Two side plates hold a drone's nose camera between them, let the pilot set its tilt, and shield the lens in a nose-first knock. One design serves both sides.

Datum: the tilt axis; x to the tail, y up.
- The camera is 19 mm wide. On each side it has M2 threads on the axis and 6 mm behind it.
- The lens is 15 mm in diameter and reaches 18 mm forward when level.
- Travel: 0 to 40° up, with an end stop at both. The setting holds by the screws' clamping.
- Two body plates, each 4 mm thick, lie above and below with 30 mm between them. Their front edges are at x = 4.
- Each has slots 6.3 mm long and 2.3 mm wide for this part, centred at x = 28 and x = 42.
- The camera weighs 8 g, so flight loads stay under 1 N; knocks govern.
- 600 a year.

The slots call for a flat part about 2 mm thick, so I rout it from 2 mm phenolic laminate: light, insulating and without a tool to pay for.

Behind the front edges of the body plates the cheek is 30 mm high and fills the gap. Tabs 6 mm long rise 4 mm into each slot and end flush. Round reliefs of 0.9 mm radius beside them let the square shoulders seat in spite of the round cutter.

In front, the cheek grows to 38 mm high and reaches x = -27. That is 9 mm ahead of the level lens, and at 40° the lens still lies inside the outline.

The pivot hole is 2.2 mm. The second screw runs in an arc slot of 6 mm radius and the same width. Its ends are drawn in by the screw's play, so that the screw stops at 0 and 40°. The pivot screw's own play of 0.1 mm to each side lets the camera go about 1° past either. The outline is symmetrical about the x axis. A 20 × 14 mm window lies behind the slot.

The part in CadQuery (millimetres):

```python
"""Camera cheek. Flat, x along the craft from the camera's pivot, y up."""

import math
import cadquery as cq

FINE_R = 0.9  # least inside radius that the router cuts here
M2_HOLE = 2.2
TUBE = 30
BODY_T = 4
NOSE_TIP = -266
CAMERA_Y = -270
CAMERA_TILT = 40
CAMERA_STOP = 6
NOSE_CHEEK_T, NOSE_CHEEK_FROM, NOSE_CHEEK_TO = 2, -297, -221
NOSE_TABS, NOSE_TAB_L = (-228, -242), 6


def polar(radius, angle):
    """The point at a radius and an angle in degrees about the pivot."""
    return radius * math.cos(math.radians(angle)), radius * math.sin(math.radians(angle))


front, back, half, notch = NOSE_CHEEK_FROM - CAMERA_Y, NOSE_CHEEK_TO - CAMERA_Y, TUBE / 2, NOSE_TIP - 2 - CAMERA_Y
side = [(back, half, 1), (notch, half, FINE_R), (notch - 4, half + BODY_T, 2), (front + 9, half + BODY_T, 4), (front, half - 6, 4)]

# upper half, with the tabs and the reliefs at their roots
cheek = cq.Workplane("XY").moveTo(front, 0).lineTo(back, 0).lineTo(back, half)
for tab in NOSE_TABS:
    x, end = tab - CAMERA_Y, NOSE_TAB_L / 2
    cheek = (
        cheek.lineTo(x + end + 2 * FINE_R, half)
        .threePointArc((x + end + FINE_R, half - FINE_R), (x + end, half))
        .lineTo(x + end, half + BODY_T)
        .lineTo(x - end, half + BODY_T)
        .lineTo(x - end, half)
        .threePointArc((x - end - FINE_R, half - FINE_R), (x - end - 2 * FINE_R, half))
    )
for x, y, r in side[1:]:
    cheek = cheek.lineTo(x, y)
cheek = cheek.close().extrude(NOSE_CHEEK_T)
for x, y, r in side:
    cheek = cheek.edges(cq.selectors.NearestToPointSelector((x, y, NOSE_CHEEK_T / 2))).fillet(r)
cheek = cheek.mirror("XZ", union=True)

pivot = cq.Workplane("XY").circle(M2_HOLE / 2).extrude(NOSE_CHEEK_T)

shy = math.degrees((M2_HOLE - 2) / 2 / CAMERA_STOP)  # the slot's ends stop the screw at 0 and at full tilt
start, middle, stop = shy - CAMERA_TILT, -CAMERA_TILT / 2, -shy
inner, outer = CAMERA_STOP - M2_HOLE / 2, CAMERA_STOP + M2_HOLE / 2
slot = (
    cq.Workplane("XY")
    .moveTo(*polar(inner, start))
    .threePointArc(polar(inner, middle), polar(inner, stop))
    .tangentArcPoint(polar(outer, stop), relative=False)
    .threePointArc(polar(outer, middle), polar(outer, start))
    .tangentArcPoint(polar(inner, start), relative=False)
    .close()
    .extrude(NOSE_CHEEK_T)
)

window = (
    cq.Workplane("XY")
    .center(sum(NOSE_TABS) / 2 - CAMERA_Y - 2, 0)
    .rect(20, 14)
    .extrude(NOSE_CHEEK_T)
    .edges("|Z")
    .fillet(4)
)

result = cheek.cut(pivot).cut(slot).cut(window)
```
